We need a cap for the rear of a servo motor, over its optical encoder. It also carries the encoder's receptacle. All depths start at the bracket's rear joint face.

The bracket has a spigot 75.92 mm across and 6 mm long with an O-ring, and four M4 threads on a 94 mm circle, on the diagonals. Encoder, plug and wire loops reach 36 mm deep and 35 mm from the axis. The receptacle stands upright, centred at 19.5 mm. Its flange is 38 mm square with M3 screws at 29.4 mm spacing, and its back is 24 mm across and reaches 8 mm down. It sits on a 1 mm rubber gasket and must be earthed through the cap. Its seat may lie up to 98 mm above the axis.

On the diagonals, stay within a radius of 66 mm, for bolt drivers. Hosing must not get in. The cap is painted black. Cast walls here may be 7 mm thick at most; we take 30,000 a year.

The cover is a drafted cup with a square turret, pressure die-cast in A380. One slide forms the turret's inside, which opens into the cup so that the leads pass.

The cup is 83 mm across and 40 deep with a 3 mm end wall, which leaves 37 mm inside for the 36 mm of encoder and leads. Its mouth is bored to 76 mm, 6.5 deep, so it closes on the bracket's face and not on the spigot's end.

The turret is 35 mm wide at its neck and widens to 40 under the 38 mm flange. Inside, its room of 29 × 28 mm takes the 24 mm back, and the corners hold M3 threads 7.5 mm deep. Four bosses 0.8 mm high pass through the gasket. They stop its squeeze at a fifth and touch the receptacle's flange, which earths it. Their tops and the cap's joint face must stay free of paint.

Four lugs take the M4 screws. With a room of only 26 mm and a plain neck, the turret's wall toward the bracket would be up to 7.7 mm thick as cast, slightly past the limit. Solid corners would be well past it, at about 9.5 mm, and cutting the threads could open pores there. So the room is 28 mm, and the slide also cores the screw holes at 2.5 mm. Below them the neck is set back, by 3.5 mm as cast on the bracket's side and by 2 mm at the rear. The thickest spot, just under the screw holes, is then about 6.7 mm.

CAD program (build123d, mm):

```python
"""Encoder cover."""

from functools import cache
from math import cos, radians, sin, tan
from build123d import *

COVER_DRAFT = 1.5
SHORT_DRAFT = 3
STOCK = 0.5
LUG_D = 8.6
COVER_SEAT_D = 76
COVER_SPIGOT_L = 6
COVER_CIRCLE = 94
COVER_D, COVER_L, COVER_WALL, COVER_LUG_T = 83, 40, 3, 5
TURRET_Y, TURRET_Z, TURRET_NECK, TURRET_ROOM, TURRET_BOSS_D = 62.2, 19.5, 35, (29, 28), 8
NECK_FRONT, NECK_REAR = 3.5, 2  # the neck is set back this far as cast, so that no corner is over 7 thick
SHELL_HOLES = 29.4
BLOCK = 38
FOOT_D = 5.2
GASKET_GAP = 0.8
M4_CLEAR = 4.5
TURRET_THREAD = 7.5
TURRET_CORE_D = 2.5  # of the screw holes as cast
LOW = (Align.CENTER, Align.CENTER, Align.MIN)
HIGH = (Align.CENTER, Align.CENTER, Align.MAX)


def slope(length, degrees):
    return length * tan(radians(degrees))


def polar(radius, degrees):
    return radius * cos(radians(degrees)), radius * sin(radians(degrees))


def corners(x, y):
    return [(x, y), (-x, y), (-x, -y), (x, -y)]


SHELL_CORNERS = corners(SHELL_HOLES / 2, SHELL_HOLES / 2)


def diagonals(circle):
    return [polar(circle / 2, 45 + 90 * k) for k in range(4)]


def half_section(*points):
    """A profile of (radius, z) to revolve about Z."""
    with BuildSketch(Plane.XZ) as profile:
        Polygon(*points, align=None)
    return profile.sketch


def upright(y, z, x=0):
    """A level plane at that height and depth, facing up."""
    return Plane((x, y, z), x_dir=(1, 0, 0), z_dir=(0, 1, 0))


def boss_room(width, length, boss):
    """The room inside a receptacle's four screw bosses."""
    with BuildSketch() as room:
        Rectangle(width, length)
        with Locations(*SHELL_CORNERS):
            Circle(boss / 2, mode=Mode.SUBTRACT)
        fillet(room.vertices(), 2)
    return room.sketch


def stop_boss(height):
    """It stands on a gasket's face, round a screw."""
    with BuildPart() as boss:
        Cone(FOOT_D / 2, FOOT_D / 2 - slope(height, SHORT_DRAFT), height, align=LOW)
    return boss.part


@cache
def cover_room():
    mouth, depth = COVER_SEAT_D / 2 - STOCK, COVER_L - COVER_WALL + STOCK
    with BuildPart() as room:
        with Locations((0, 0, -STOCK)):
            Cone(mouth, mouth - slope(depth, 2), depth, align=LOW)
        fillet(room.edges().sort_by(Axis.Z)[-1], 2)
    return room.part


@cache
def turret_room():
    with BuildPart() as room:
        extrude(upright(TURRET_Y, TURRET_Z) * boss_room(*TURRET_ROOM, TURRET_BOSS_D), amount=-32, taper=2)
    return room.part


@cache
def cast_cover():
    """The encoder cover as it leaves the die."""
    with BuildPart() as cover:
        with Locations((0, 0, -STOCK)):
            Cone(COVER_D / 2, COVER_D / 2 - slope(COVER_L, COVER_DRAFT), COVER_L + STOCK, align=LOW)
        fillet(cover.edges().sort_by(Axis.Z)[-1], 4)
        with BuildSketch(Plane.XY.offset(-STOCK)):
            side = [(TURRET_NECK / 2, 20), (TURRET_NECK / 2, TURRET_Y - 13), (BLOCK / 2 + 1, TURRET_Y - 10), (BLOCK / 2 + 1, TURRET_Y + 1.6)]
            Polygon(*side, *[(-x, y) for x, y in side[::-1]], align=None)
        extrude(amount=TURRET_Z + BLOCK / 2 + STOCK - NECK_REAR, taper=COVER_DRAFT)
        # The turret's head reaches further to the rear than its neck
        with BuildSketch(Plane.XY.offset(-STOCK)):
            with Locations((0, TURRET_Y - 9)):
                Rectangle(BLOCK + 2, 11, align=(Align.CENTER, Align.MIN))
        extrude(amount=TURRET_Z + BLOCK / 2 + STOCK, taper=COVER_DRAFT)
        # The neck's set-back toward the bracket, outside the cup's rim
        with BuildSketch(Plane.XY.offset(-STOCK)):
            Rectangle(BLOCK + 6, TURRET_Y - 9.5, align=(Align.CENTER, Align.MIN))
            Circle(COVER_D / 2 + 0.5, mode=Mode.SUBTRACT)
        extrude(amount=NECK_FRONT, taper=SHORT_DRAFT, mode=Mode.SUBTRACT)
        with Locations(upright(TURRET_Y, TURRET_Z)):
            Box(BLOCK + 4, BLOCK + 4, 3, align=LOW, mode=Mode.SUBTRACT)
            with Locations(*SHELL_CORNERS):
                add(stop_boss(GASKET_GAP))
        with BuildSketch(Plane.XY.offset(-STOCK)):
            with PolarLocations(COVER_CIRCLE / 2 - 4, 4, 45):
                SlotCenterToCenter(8, LUG_D + 1)
        extrude(amount=COVER_LUG_T + STOCK, taper=SHORT_DRAFT)
        add([cover_room(), turret_room()], mode=Mode.SUBTRACT)
        # Screw holes, cored by the turret's slide
        with Locations(upright(TURRET_Y + GASKET_GAP, TURRET_Z)):
            with Locations(*SHELL_CORNERS):
                Cylinder(TURRET_CORE_D / 2, TURRET_THREAD, align=HIGH, mode=Mode.SUBTRACT)
    return cover.part


COVER_BORE_CUT = [(COVER_SEAT_D / 2 + 0.6, 0), (COVER_SEAT_D / 2, 1), (COVER_SEAT_D / 2, COVER_SPIGOT_L + STOCK)]

with BuildPart() as cover:
    add(cast_cover())
    revolve(half_section((0, -1), (70, -1), (70, 0), *COVER_BORE_CUT, (0, COVER_BORE_CUT[-1][1])), Axis.Z, mode=Mode.SUBTRACT)
    with Locations(upright(TURRET_Y + GASKET_GAP, TURRET_Z)):
        with Locations(*SHELL_CORNERS):
            Cylinder(3 / 2, TURRET_THREAD, align=HIGH, mode=Mode.SUBTRACT)
    with Locations(*diagonals(COVER_CIRCLE)):
        Cylinder(M4_CLEAR / 2, COVER_LUG_T, align=LOW, mode=Mode.SUBTRACT)

result = cover.part
```
